- **Job:** third leg of a folding tripod stool; it also stops the other two legs when the stool is open.
- **Datum:** the crossing of this leg's axis and its pivot axis. "Inward" is along the pivot, toward the other legs.
- **Pivot:** an 8 mm shank, square to the leg. Its collar, 20 mm across and 2.7 mm thick, has its face 13.2 mm inward. A nut bears 16.2 mm outward, over a washer 16 mm across and 1.6 mm thick.
- **Other legs:** 32 mm round. Open, they cross almost square to this one, 19 mm above and below the datum, one on each side, 44 degrees round from inward. Their axes pass 27.5 mm from this leg's. The stool also opens in the mirrored pose.
- **Ends:** seat corner 300 mm above, held by a 5 mm wood screw entering 41 mm; ground 300 mm below.
- **Load:** 460 N upward at the foot, with the leg leaning 54 degrees, 1.5 times that once, bending it square to the pivot; up to about 1700 N from each crossing leg (estimate).
- **Use:** outdoors, wet; 5000 a year.

The crossing legs must be stopped and also keep this leg from swinging, which plain round contact cannot do. I cut round-bottomed beds for them, 32.2 mm across. In a 32 mm leg their depth is 16 + 16.1 − 27.5 = 4.6 mm. Four beds, two for each pose, let the stool open either way.

The material is oiled ash with straight grain, especially at the beds, since the idle bed on the foot's side also lies in the bent zone. There the section keeps about 37,200 mm⁴, so 460 N × 0.216 m ≈ 99 N m gives 43 MPa, or 64 MPa at the overload, before any notch effect. Ash breaks near 100 MPa dry, but near 65 MPa soaked through, so a soaked leg has nothing left for the notch effect at the overload. Before it is made for wet use, this leg must change to straight-grained robinia of the same size, which keeps about 95 MPa soaked.

The collar sits closer than the leg's surface, so it gets a sink 21 mm across and 3 mm deep, with 0.2 mm of play. The washer has its own sink opposite. A ball mill cuts the beds in the same set-up as the collar's sink, located from the 8.5 mm cross hole.

The model, in CadQuery:

```python
"""Rear leg. Toward +y it has the collar's sink and a pair of beds for each hand, 4.6 deep"""

import cadquery as cq

LEG_L, LEG_D = 600, 32
EASE = 5  # radius at both ends
HOLE_AT = 300  # below the top
CROSS_HOLE = 8.5
SINK_D = 17  # the outer washer lies flush in the leg's crest
PILOT_D, PILOT_DEPTH = 3.5, 42
COLLAR_SINK_D, COLLAR_SINK = 21, 3  # in the rear leg, for the eye's collar
BED_D = 32.2  # in the rear leg, where the scissor legs lie
SPREAD, SWING = 44, 87  # from folded to open: each scissor leg, the rear leg
BOLT_D = 8
EYE_D, EYE_T = 36, 8  # the ring of DIN 580, 20 inside
WASHER_T = 1.6
PLAY = 0.2  # for each leg, set by the lock nuts
SIDE = (EYE_T + LEG_D) / 2  # eye to a scissor leg's axis
RING_AT = (EYE_D - BOLT_D) / 2 - EYE_T  # main bolt to the ring's middle
COLLAR_AT = RING_AT + EYE_D / 2
REACH = COLLAR_AT + PLAY - COLLAR_SINK + LEG_D / 2  # main bolt to the rear leg's axis


def opened(hand):
    """The legs on the pivot. The bundle opens either way round, hand 1 or -1."""
    return {
        "front": cq.Location((0, -SIDE, 0), (0, 1, 0), -SPREAD * hand),
        "side": cq.Location((0, SIDE, 0), (0, 1, 0), SPREAD * hand)
        * cq.Location((0, 0, 0), (0, 0, 1), 180),
        "rear": cq.Location((-REACH, 0, 0), (1, 0, 0), -SWING * hand)
        * cq.Location((0, 0, 0), (0, 0, 1), -90),
    }


ON_PIVOT = opened(1)
BEDS = [legs["rear"].inverse * legs[leg] for legs in (ON_PIVOT, opened(-1)) for leg in ("front", "side")]  # the open scissor legs, seen from the rear leg


def make_leg():
    """Origin in the cross hole, top toward +z, the washer's sink toward -y."""
    return (
        cq.Workplane("XY", origin=(0, 0, HOLE_AT - LEG_L))
        .circle(LEG_D / 2)
        .extrude(LEG_L)
        .edges("%CIRCLE")
        .fillet(EASE)
        .copyWorkplane(cq.Workplane("XY", origin=(0, 0, HOLE_AT)))
        .hole(PILOT_D, PILOT_DEPTH)
        .copyWorkplane(cq.Workplane("XZ", origin=(0, -LEG_D / 2, 0)))
        .cboreHole(CROSS_HOLE, SINK_D, WASHER_T)
    )


leg = (
    make_leg()
    .copyWorkplane(cq.Workplane("ZX", origin=(0, LEG_D / 2, 0)))
    .hole(COLLAR_SINK_D, COLLAR_SINK)
)
bed = cq.Workplane("XY").cylinder(LEG_L, BED_D / 2).val()
for place in BEDS:
    leg = leg.cut(cq.Workplane(obj=bed.moved(place)))

result = leg
```
